The wheel of a delivery robot has a fixed shaft, 15 mm in diameter with two level flats 12 mm across and 9 mm wide. It lies in a downward-open slot in a 28 mm thick carrier, and this part closes the slot from below. It must stop the shaft turning at 25.5 N m and let the wheel be changed from underneath. Measured from the shaft's axis, the lower flat is 6 mm down and the carrier's face 5.5 mm down. That face is 52 mm long fore and aft, and has M6 threads 16 mm ahead of the axis and 16 mm behind. Keep everything, screw heads included, within 30 mm below the axis. The robot works indoors. Yearly need: 600.

The shaft is held by clamping, so the cap must press on the flat and never bottom on the carrier. It is a plain bar with a flat face: the 0.5 mm step between flat and carrier stays open as a gap.

Two M6 screws at 5 kN each press with 10 kN. The shaft can then pass 10 kN x 2 x 1.5 mm = 30 N m before a flat begins to lift, above the 25.5 asked.

That force bends the cap between its screws: 5 kN x 13.75 mm = 69 N m. At 26 mm wide and 10 mm thick the stress is 159 MPa, against about 275 for 6061-T6. At 8 mm it would be 248, too close. The screws therefore need a set torque.

The outline, 26 x 47.8 mm with 3 mm corners, stays inside the carrier's faces. It is milled from flat bar with its two 6.6 mm holes in the same set-up.

The model, in build123d:

```python
"""Axle cap. Its face at z = 0 presses on the shaft's lower flat, 6 mm below the shaft's axis; z points down, and y runs fore and aft."""

from functools import cache
from build123d import *

carrier_w = 28
cap_l, cap_t, cap_pitch = 47.8, 10, 32
sides = (-1, 1)
UP = (0, 0, 1)
HANGING = (Align.CENTER, Align.CENTER, Align.MAX)


def spot(x, y, z, way=UP):
    return Plane((x, y, z), z_dir=way).location


def holes(points, d, depth, z=0, way=UP):
    """Flat-ended holes in the piece being built, from a face that looks toward way. Points in two coordinates lie at height z."""
    with Locations([p if isinstance(p, Location) else spot(*(*p, z)[:3], way) for p in points]):
        Cylinder(d / 2, depth, align=HANGING, mode=Mode.SUBTRACT)


@cache
def make_axle_cap():
    with BuildPart() as cap:
        with BuildSketch():
            RectangleRounded(carrier_w - 2, cap_l, 3)
        extrude(amount=cap_t)
        holes([(0, s * cap_pitch / 2) for s in sides], 6.6, cap_t, cap_t)
    return cap.part


result = make_axle_cap()
```
